A toy duck's pull cord ends in a knot inside the wooden body. Something has to close the hole behind that knot for good, and that is this part.

The hole is 8 mm wide and runs down and backward from the knot, 30° from level, until it leaves the flat belly at a slant. Measured along the hole from the back of the knot, the belly is 12.4 mm away on the short side, where the last 3 mm of thin lip is drilled off, and about 19 mm away on the axis.

If a child pushes the cord back in or pulls at the knot from below, the part must hold 90 N. It would be a choking hazard if it came loose, so no finger may get a grip on it. 5,000 a year; the shop turns wood.

A plain beech pin, glued in, does this with no extra hardware. It is 7.9 mm thick, 0.1 mm under the hole, which leaves room for a film of glue. A 0.5 mm chamfer on the inner end helps it start and keeps it from scraping the glue off.

The length is 10 mm. The belly is 12.4 mm away on the short side, so the plug's lowest edge ends 1.3 mm inside the belly, out of reach of a fingertip grip. The glue face is about π x 7.9 x 9.5 = 236 mm², which bears about 700 N at 3 MPa against the 90 N asked.

It is turned on the rod, parted off and tumbled smooth. It gets no varnish, because the glue needs bare wood.

The part in CadQuery (millimetres):

```python
"""Cord plug."""

import cadquery as cq

GLUE_PLAY, LEAD_IN = 0.1, 0.5  # glued shanks are so much under their holes, and chamfered
POCKET_D = 8
PLUG_L = 10  # a beech plug is glued in behind the knot, sunk in the belly where no finger can grip it

plug = (
    cq.Workplane("XY")
    .circle((POCKET_D - GLUE_PLAY) / 2)
    .extrude(PLUG_L)
    .faces("<Z")
    .edges()
    .chamfer(LEAD_IN)
)

result = plug
```
